- Pivot between the forearm and palm of a display hand. The palm tilts on it 20° any way, twists 45° each way, and must stay where it's put.
- Datum: wrist centre; x toward the fingers, y out of the palm, z toward the thumb.
- Forearm: a 30 mm spherical seat behind x = 0. Two 2 x 8 mm pins come in from outside at x = -6.5, from opposite sides, on a line 8° from y toward z; they stop 9 mm from the x axis.
- Palm: a bare maple seat, 30 mm spherical, reaching 64° off x.
- A 9 mm spring hooks on a 3 x 28 mm pin along y through the centre and pulls the palm on with 150 N. The pin stands 1 mm out on the +y side.
- A 15.9 mm tube, the twist stop, fixed in the palm and ending at x = -3, tilts inside the part. Two notches in its end take the 3 mm pin, and their flanks meet it at 45° of twist.
- Load: 5 N, 175.5 mm from the centre.
- Indoors, damp and dry. Ten a year.

The load is 5 N x 175.5 mm = 0.88 N m, and friction has to hold it. I turn the ball from maple, left bare: wood on wood gives about 0.3, which with a 150 N spring makes 1.0 N m with the wrist straight. At full tilt I estimate only 0.7 N m, 0.18 N m short. So I ask the spring's designer for one that pulls 220 N, still 9 mm across but of 2 mm wire: 0.3 x 220 N x 15 mm = 0.99 N m at full tilt. The straight wrist then takes about 1.5 N m to move, which a hand on the palm gives easily.

The bore is 18 mm. At 20° the tube's rear corner swings out to 8.5 mm from the axis, which leaves 0.5 mm. From x = 1 the bore flares to a 24 mm mouth, following the tilted tube with about 0.2 mm to spare.

The cross pin's hole is 2.9 mm for a press fit, countersunk where the pin enters. It stops 12 mm beyond the centre, so the pin ends at the right depth by itself. With the 220 N spring the far wall carries about 117 N on 3 x 3 mm, 13 MPa. Maple bears that easily along the grain, about 50 MPa, but not across it, about 10 MPa, so I run the grain along x, the way that the spring pulls. The two forearm pins get 1.9 mm holes through the wall and leave the bore free.

Boring and turning take two set-ups, one from each end; a jig guides the cross holes.

CAD program (build123d, mm):

```python
"""Wrist ball, of maple with the grain along x, the way that the spring pulls its pin. Its bore flares toward the palm, where the twist stop swings."""

import math
from build123d import *

BALL_D, BALL_BORE, BALL_MOUTH, BALL_FLARE_X = 30, 18, 24, 1
ARM_PIN_D, ARM_PIN_L, SPRING_PIN_D, SPRING_PIN_L = 2, 8, 3, 28
PIN_GRIP, PIN_LEAD_IN = 0.1, 0.4  # a pin's hole is this much smaller, and is countersunk this deep
BALL_PIN_OUT = 1
ARM_PIN_X, ARM_PIN_TURN = -6.5, 8
ARM_PINS = [Pos(ARM_PIN_X, 0, 0) * Rot(X=ARM_PIN_TURN + turn) * Pos(0, 0, BALL_BORE / 2) for turn in (-90, 90)]
BALL_PIN = Rot(X=-90) * Pos(0, 0, BALL_D / 2 + BALL_PIN_OUT - SPRING_PIN_L)


def pin_hole(d, mouth, floor=0):
    """In the pin's frame: a hole for a press fit, countersunk at its mouth."""
    r = (d - PIN_GRIP) / 2
    with BuildPart(mode=Mode.PRIVATE) as hole:
        with BuildSketch(Plane.XZ):
            Polygon((0, floor), (r, floor), (r, mouth - PIN_LEAD_IN), (r + PIN_LEAD_IN, mouth), (r + PIN_LEAD_IN, mouth + d), (0, mouth + d), align=None)
        revolve(axis=Axis.Z)
    return hole.part


mouth_x = math.sqrt(BALL_D**2 - BALL_MOUTH**2) / 2
with BuildPart() as ball:
    Sphere(BALL_D / 2, rotation=(0, 90, 0))
    with BuildSketch():
        Polygon((-BALL_D, 0), (BALL_D, 0), (BALL_D, BALL_MOUTH / 2), (mouth_x, BALL_MOUTH / 2), (BALL_FLARE_X, BALL_BORE / 2), (-BALL_D, BALL_BORE / 2), align=None)
    revolve(axis=Axis.X, mode=Mode.SUBTRACT)
    add(BALL_PIN * pin_hole(SPRING_PIN_D, SPRING_PIN_L - BALL_PIN_OUT), mode=Mode.SUBTRACT)
    add([frame * pin_hole(ARM_PIN_D, ARM_PIN_L, -ARM_PIN_D) for frame in ARM_PINS], mode=Mode.SUBTRACT)

result = ball.part
```
